The arm holds a wire mug basket out in front of a desk, 10,000 a year.

Datum: the middle of the rear edge of a mounting plate, 28 mm wide and 68 mm long, to whose underside the arm is welded. Two M6 bolts pass up through the plate 10 and 26 mm ahead of the datum. Their heads, 10.5 mm across, must stay reachable from below.

The basket's upper rim is a hoop of 4 mm wire, 57 mm in radius to the wire's middle, centred 175 mm ahead of the datum. Its underside is level with the top of the arm, which is welded to it. Upright wires, 4 mm thick, hang from the hoop at its rearmost point and 60° round to each side; leave them room.

The worst load is a 50 N tug down on the hoop's far side.

One wire can be both sides of the arm: a hairpin of 6 mm S235, formed on a CNC wire bender. Its two runs are 20 mm apart, which leaves a 14 mm slot for the bolt heads and the key, and both runs lie under the plate.

Ahead of the plate the ends fork outward and follow the hoop from below, so each gets a long weld instead of a single point. They stop 53° round from the rear. That leaves about 5 mm to the upright wires at 60°, and the rearmost upright passes between the prongs.

The far side of the hoop is 166 mm from the plate's front edge. The two wires there see 50 N x 166 mm / 42.4 mm³ = 196 MPa, below the yield of 235 MPa. The hairpin's inside radius is 7 mm, more than the wire's thickness, so it bends without cracking.

The model, in CadQuery:

```python
"""Basket arm. A hairpin whose ends fork out and run under the rim.

The origin is straight below the datum, at the wire's middle, 3 mm under the plate's underside; +X points ahead.
"""

from math import asin, cos, degrees, radians, sin, tan
import cadquery as cq

TAB_X = 230
CUP_X = 405
CUP_R = 57
ARM_WIRE = 6
ARM_W = 20
FORK_TO = 53
FORK_FROM = degrees(asin(ARM_W / (CUP_R + ARM_W / 2)))
ARM_L = CUP_X - TAB_X - ARM_W / tan(radians(FORK_FROM))

r = ARM_W / 2


def on_arc(x, y, radius, angle):
    """The point at an angle on the arc round (x, y)."""
    return (x + radius * cos(radians(angle)), y + radius * sin(radians(angle)))


def across(point):
    """The same point on the other side of the arm."""
    return (point[0], -point[1])


tip = on_arc(CUP_X - TAB_X, 0, CUP_R, 180 - FORK_TO)
prong_mid = on_arc(CUP_X - TAB_X, 0, CUP_R, 180 - (FORK_FROM + FORK_TO) / 2)
fork = on_arc(CUP_X - TAB_X, 0, CUP_R, 180 - FORK_FROM)
bend_mid = on_arc(ARM_L, ARM_W, r, -(90 + FORK_FROM) / 2)

path = (
    cq.Workplane("XY")
    .moveTo(*tip)
    .threePointArc(prong_mid, fork)
    .threePointArc(bend_mid, (ARM_L, r))
    .lineTo(0, r)
    .threePointArc((-r, 0), (0, -r))
    .lineTo(ARM_L, -r)
    .threePointArc(across(bend_mid), across(fork))
    .threePointArc(across(prong_mid), across(tip))
)

tip_plane = cq.Plane(
    origin=(tip[0], tip[1], 0),
    xDir=(0, 0, 1),
    normal=(-sin(radians(FORK_TO)), -cos(radians(FORK_TO)), 0),
)
arm = cq.Workplane(tip_plane).circle(ARM_WIRE / 2).sweep(path)

result = arm
```
